- Bottom of an electrical cabinet. It ties the cabinet to the housing on which it partly stands.
- Datum: the left edge of the housing's top, at the inside of the cabinet's front wall; x right, y rearward.
- Cabinet walls, inside: x −147.8 to 61.2, y 0 to 402.4. Left of the housing they reach 33 below its top. The left wall is only a return 21 wide at each end; between these is the door, its inside at x −150.2.
- Wall screws, 3.5 mm, front and rear: x −116 and −33, 22 below the top.
- Housing top: 1.2 mm sheet, ending at y 362, with pilots for 3.5 mm screws at x 11 and 31, y 32.2 and 349.2.
- Two cable ports in the housing, 20 × 60, centred at x 48, y 73.2 and 257.2. The housing is open below.
- Load: the cabinet weighs about 12 kg, centred 43 left of the housing's edge.
- Stay: an M6 screw ties the cabinet's right wall to the frame, 592 above the housing's top.
- Steam outside. 150 yearly.

The floor lies flat on the housing, and two flanges fold down inside the cabinet's skirts. Screws through the skirts then tie the walls to it from outside, with no nuts inside. It is 1 mm 304, laser-cut and folded.

The front and rear flanges exist only left of the housing, where there is room below. They are 32 deep and end 2 above the skirts' lower edge, so they stay hidden. Their 2.7 mm pilots take the wall screws.

The overhang tips the cabinet with 12 × 9.81 × 0.043 = 5 N m. The four housing screws are 11 and 31 from the edge, so each far one pulls about 72 N, which thin sheet can bear. They bear it alone only until the stay is screwed in, which then holds the cabinet upright with 5 / 0.592, about 8 N.

Two 20 × 60 openings with 5 mm corners match the cable ports, so one grommet can line both sheets.

A plain left edge would stop 2.4 short of the door over a length of 360, and let steam into the cabinet. So a third flange, 20 deep, folds down there between the two returns, with its face at x −148.6, flush with theirs. It leaves 1.6 to the door, in which a strip of sponge rubber 2 thick is squeezed by 0.4. This strip is asked of the door's designer: 16 × 2 and 364 long, glued across the door between its two upright strips, with its middle 10 below the housing's top.

The folds leave slots at their ends: 2 wide past the front and rear flanges, 1.2 beside the returns and under 1 at the ends of the left flange. The worst, 2 × 69 along the rear wall, would be open to the steam behind the housing. All are filled with silicone sealant at assembly, wiped flush where the door's strip presses. The grommets only line the cable ports, so steam also rises from the housing round the cables: once these are in, each port is stopped with a plug of closed-cell silicone foam, slit for them.

The model, in CadQuery:

```python
"""Cabinet floor. The origin lies 151 left of the brief's datum and 0.8 before it, at the outside of the cabinet's door and front wall."""

import cadquery as cq

SHEET_CLEAR, SHEET_PILOT = 3.9, 2.7  # for ST3.5 sheet screws
LIGHT = 0.8
THIN = 1


def grid(firsts, seconds):
    return [(a, b) for a in firsts for b in seconds]


HOUSE_X = (-437, -346.8)
HOUSE_TOP = 228
CABLE_PORTS = grid((-389,), (241, 425))
PORT = (20, 60)
CAB_X, CAB_Y, CAB_Z = (-588, -375), (167, 571), (195, 849)
CABINET_AT = (CAB_X[0], CAB_Y[0], HOUSE_TOP)
SKIRT_SCREWS, CABINET_FEET = grid((-553, -470), (206,)), grid((-426, -406), (200, 517))
DOOR_GAP = 1.6
DOOR_IN = CAB_X[0] + LIGHT
CAB_LEFT = DOOR_IN + DOOR_GAP


def make_cabinet_floor():
    (y0, y1), top = (CAB_Y[0] + LIGHT, CAB_Y[1] - LIGHT), HOUSE_TOP + THIN
    low = CAB_Z[0] + 2
    bend = 2 * THIN  # outside radius; inside radius one thickness

    x0, x1 = CAB_LEFT + 2 * THIN, CAB_X[1] - LIGHT
    plate = (
        cq.Workplane("XY", origin=(x0, y0 + 2 * THIN, HOUSE_TOP))
        .box(x1 - x0, y1 - y0 - 4 * THIN, THIN, centered=False)
        .edges("|Z")
        .fillet(1)
    )

    skirts = (
        cq.Workplane("YZ", origin=(CAB_LEFT + 8, 0, 0))
        .moveTo(y1, low)
        .lineTo(y1, top - bend)
        .tangentArcPoint((y1 - bend, top), relative=False)
        .lineTo(y0 + bend, top)
        .tangentArcPoint((y0, top - bend), relative=False)
        .lineTo(y0, low)
        .lineTo(y0 + THIN, low)
        .lineTo(y0 + THIN, top - bend)
        .tangentArcPoint((y0 + bend, top - THIN), relative=False)
        .lineTo(y1 - bend, top - THIN)
        .tangentArcPoint((y1 - THIN, top - bend), relative=False)
        .lineTo(y1 - THIN, low)
        .close()
        .extrude(HOUSE_X[0] - 8 - (CAB_LEFT + 8))
    )

    # between the returns; the door's strip presses on it
    lip = (
        cq.Workplane("XZ", origin=(0, y1 - 22, 0))
        .moveTo(CAB_LEFT + 10, top)
        .lineTo(CAB_LEFT + bend, top)
        .tangentArcPoint((CAB_LEFT, top - bend), relative=False)
        .lineTo(CAB_LEFT, top - 20)
        .lineTo(CAB_LEFT + THIN, top - 20)
        .lineTo(CAB_LEFT + THIN, top - bend)
        .tangentArcPoint((CAB_LEFT + bend, top - THIN), relative=False)
        .lineTo(CAB_LEFT + 10, top - THIN)
        .close()
        .extrude(y1 - y0 - 44)
    )

    screws = (
        cq.Workplane("XZ", origin=(0, y1, 0))
        .pushPoints(SKIRT_SCREWS)
        .circle(SHEET_PILOT / 2)
        .extrude(y1 - y0)
    )
    feet = (
        cq.Workplane("XY", origin=(0, 0, HOUSE_TOP))
        .pushPoints(CABINET_FEET)
        .circle(SHEET_CLEAR / 2)
        .extrude(THIN)
    )

    floor = plate.union(skirts).union(lip).cut(screws).cut(feet)
    for x, y in CABLE_PORTS:
        port = (
            cq.Workplane("XY", origin=(x, y, HOUSE_TOP))
            .rect(*PORT)
            .extrude(THIN)
            .edges("|Z")
            .fillet(5)
        )
        floor = floor.cut(port)
    return floor.translate(tuple(-c for c in CABINET_AT))


result = make_cabinet_floor()
```
